The servo that swings a small palletizing robot rides on the robot's turntable, and a stool must hold its face 75 mm above the table. The table has a 28 mm bore as datum, with three M4 threads, 16 mm deep, on a 36 mm circle round it. The servo is 80 mm square, with a 70 mm pilot 2.5 mm long and four M6 holes on a 90 mm circle. Its drive hub, 22 mm in diameter, turns inside the stool and runs down through the bore. A harness tube 42 mm in diameter and 27 mm high stands 41 mm to the side and 41 mm forward of the datum, in line with one of the three threads, and the cables that turn toward the stool stay below 60 mm. The servo weighs 2.3 kg and its torque peaks at 3.1 N m. The hall is dry; 40 robots a year need one each.

Cables leave the harness tube right under the servo, so only a slim column can stand there. I make the stool a 48 mm column with an 80 mm square plate on top. The plate is 12 mm thick, so its underside is at 63 mm, above the cables, and the column stays 13 mm from the tube.

It is milled from 6061 plate on both faces and painted. At 40 a year that needs no pattern. A spigot 3 mm long centres it in the table, and a 70 mm recess, 3 mm deep, centres the servo. The bore of 24 mm leaves 1 mm round the hub.

The three M4 screws go in from above before the servo is fitted. Their counterbores run down to 30 mm above the table, so 40 mm screws reach 10 mm into the threads. At the servo's peak each takes 3.1 / 0.018 / 3 = 57 N sideways, which friction holds. Column wall remains on both sides of each counterbore, 2 mm thick.

CAD program (CadQuery, mm):

```python
"""Motor stool."""

import cadquery as cq

CLEAR = {3: 3.4, 4: 4.5, 5: 5.5, 6: 6.6, 8: 9, 10: 11}
COUNTERBORE = {3: 6.5, 4: 8, 5: 9.5, 6: 11, 8: 14.5}
SLIP = 0.06  # play of a pilot, off the shaft
STOOL_D = 48
STOOL_H = 75
STOOL_PILOT = 28
STOOL_BORE = 24
STOOL_PCD = 36
SERVO_FRAME = 80
SERVO_PILOT = 70
SERVO_PCD = 90
SERVO_M = 6

pilot = cq.Workplane("XY").circle((STOOL_PILOT - SLIP) / 2).extrude(-3)
column = cq.Workplane("XY").circle(STOOL_D / 2).extrude(STOOL_H)
plate = (
    cq.Workplane("XY", origin=(0, 0, STOOL_H))
    .rect(SERVO_FRAME, SERVO_FRAME)
    .extrude(-12)
    .edges("|Z")
    .fillet(5)
)

result = (
    column.union(pilot)
    .union(plate)
    .faces(">Z")
    .workplane(origin=(0, 0, 0))
    .hole(SERVO_PILOT, 3)
    .faces(">Z")
    .workplane(origin=(0, 0, 0))
    .polarArray(SERVO_PCD / 2, 45, 360, 4)
    .hole(SERVO_M, 12)
    .faces(">Z")
    .workplane(offset=-3, origin=(0, 0, 0))
    .hole(STOOL_BORE, STOOL_H)
    .faces(">Z")
    .workplane(offset=-3, origin=(0, 0, 0))
    .polarArray(STOOL_PCD / 2, 45, 360, 3)
    .cboreHole(CLEAR[4], COUNTERBORE[4], STOOL_H - 33, STOOL_H - 3)
)
```
